Design the upper link of a walking robot's leg. It joins two parallel servo shafts, 100 mm apart, with both servos on the same side.

Depths are from the face of the servo's boss. Each shaft carries a stock moulded double-arm horn. Its hub, 9 mm across, runs from 0.6 to 4.1 mm, and its arms from there to 6.6 mm. The arms span 34 mm and taper from 13 to 5 mm wide, and their edges toward the servo have a 0.5 mm radius. The link turns over the boss and must keep about 1 mm off it, whatever the tolerance of its stock.

A round cover, 23 mm across and cemented down, closes each end over the horn. It has two M1.6 screws, 9 mm each side of the shaft, along the link.

Walking asks 0.46 N·m of the upper joint. Either joint can stall at 1.2 N·m. So can the servo that swings the whole leg. If the toe is caught 61 mm out from that servo's axis, as a corner leg's can be at one end of its stride, it is pushed sideways with 1200 / 61 = 20 N. The toe is then 111 mm along the link from the upper shaft and 147 mm off the link's line. Classroom use; 150 a year with no money for tooling.

A flat bar of 6 mm cast acrylic suits 150 a year without tooling: the laser cuts the outline, and a mill sinks the seats for the horns.

Each end is a 23 mm eye, to match its cover, with a 9.3 mm hole for the hub. The horn's arms lie across the bar, because the cover's screws take the line along it. They sit in a pocket 2.5 mm deep with 0.05 mm of play on each side, and its flanks carry the torque. The tips stand out past the eye.

The pocket's floor is milled to 3 mm from the servo's side. The gap over the boss is then 1.1 mm on any sheet. The cover's seat, at 5.5 mm, still cleans up on a sheet 8% thin. Cast sheet can be sold up to 1 mm thin, so measure each one and use none under 5.5 mm: the horn would stand proud and keep the cover off its seat.

The waist is 15 mm wide. At either joint's stall it sees 1200 N·mm / 225 mm³ = 5.3 MPa. A swing stall with the toe caught is worse, most of all at the edge of the upper cover, where the bar is 18 mm wide and the seat leaves it 5.5 mm thick. It bends the bar flatwise there, 20 N × 99 mm / 91 mm³ = 22 MPa, and twists it, 20 N × 147 mm / 148 mm³ = 20 MPa of shear. Together they make a tension of 34 MPa, about half of cast acrylic's 70 MPa. The pocket's 3 mm floor can't bear this load alone; it needs the cover cemented on. The pocket's root is the weaker place, so it has a 0.5 mm radius. The link is annealed before cementing, or its cut edges would craze.

The part in CadQuery (millimetres):

```python
"""Femur, the upper link. Its face toward the servos is z = 0, 1.1 mm from the boss's face, and +Z points away from them. The ring is the round cover."""

import math
import cadquery as cq

HUB_HOLE = 9.3
HORN_T = 2.5
HORN_SPAN = 34
HORN_ROOT = 13
HORN_TIP = 5
HORN_TAPER = math.asin((HORN_ROOT - HORN_TIP) / (HORN_SPAN - HORN_TIP))
POCKET_PLAY, ROOT_R = 0.05, 0.5  # the arms' edges and the pocket's roots have the same radius
M1_6 = 1.6
LINK_T = 6
FEMUR, FEMUR_EYE, FEMUR_WAIST, FEMUR_ROOT, FEMUR_BLEND = 100, 23, 15, 20, 10
RING_SCREW_R = 9
SEAT_Z, SEAT_L = 5.5, 12  # the ring's seat, which cleans up on a sheet 8% thin: its height, and its end from the eye's centre
POCKET_Z = SEAT_Z - HORN_T


def arm_section(play=0):
    """The double arm of a horn, along Y."""
    root, tip, reach = HORN_ROOT / 2 + play, HORN_TIP / 2 + play, (HORN_SPAN - HORN_TIP) / 2
    near_x, near_y = root * math.cos(HORN_TAPER), root * math.sin(HORN_TAPER)
    far_x, far_y = tip * math.cos(HORN_TAPER), tip * math.sin(HORN_TAPER) + reach
    return (
        cq.Workplane("XY")
        .moveTo(near_x, near_y)
        .lineTo(far_x, far_y)
        .threePointArc((0, reach + tip), (-far_x, far_y))
        .lineTo(-near_x, near_y)
        .threePointArc((-root, 0), (-near_x, -near_y))
        .lineTo(-far_x, -far_y)
        .threePointArc((0, -reach - tip), (far_x, -far_y))
        .lineTo(near_x, -near_y)
        .threePointArc((root, 0), (near_x, near_y))
        .close()
    )


def eye_cut():
    """What the mill takes from a femur's eye: the horn's pocket and the ring's seat. The shank lies toward +X."""
    pocket = (
        arm_section(POCKET_PLAY)
        .extrude(LINK_T)
        .faces("<Z").edges().fillet(ROOT_R)
        .translate((0, 0, POCKET_Z))
    )
    seat = (
        cq.Workplane("XY")
        .box(2 * SEAT_L, 2 * HORN_SPAN, LINK_T, centered=(True, True, False))
        .faces("<Z").edges(">X").fillet(ROOT_R)
        .translate((0, 0, SEAT_Z))
    )
    return pocket.union(seat)


EYE_PLACES = [(0, 0), (FEMUR, 0)]
ARM_SCREW_PLACES = [(x + s * RING_SCREW_R, y) for x, y in EYE_PLACES for s in (1, -1)]

femur = (
    cq.Workplane("XY")
    .moveTo(0, -FEMUR_ROOT / 2)
    .threePointArc((FEMUR / 2, -FEMUR_WAIST / 2), (FEMUR, -FEMUR_ROOT / 2))
    .lineTo(FEMUR, FEMUR_ROOT / 2)
    .threePointArc((FEMUR / 2, FEMUR_WAIST / 2), (0, FEMUR_ROOT / 2))
    .close()
    .extrude(LINK_T)
    .pushPoints(EYE_PLACES)
    .circle(FEMUR_EYE / 2)
    .extrude(LINK_T)
)
femur = femur.edges("|Z").filter(lambda e: abs(e.Center().y) > FEMUR_WAIST / 2).fillet(FEMUR_BLEND)

# Floors and seats are milled to size from the servo's side, so the sheet's thickness leaves the horn's room and the running gap alone
cut = eye_cut()
femur = (
    femur.cut(cut)
    .cut(cut.rotate((0, 0, 0), (0, 0, 1), 180).translate((FEMUR, 0, 0)))
    .pushPoints(EYE_PLACES)
    .circle(HUB_HOLE / 2)
    .cutThruAll()
    .pushPoints(ARM_SCREW_PLACES)
    .circle(M1_6 / 2)
    .cutThruAll()
)

result = femur
```
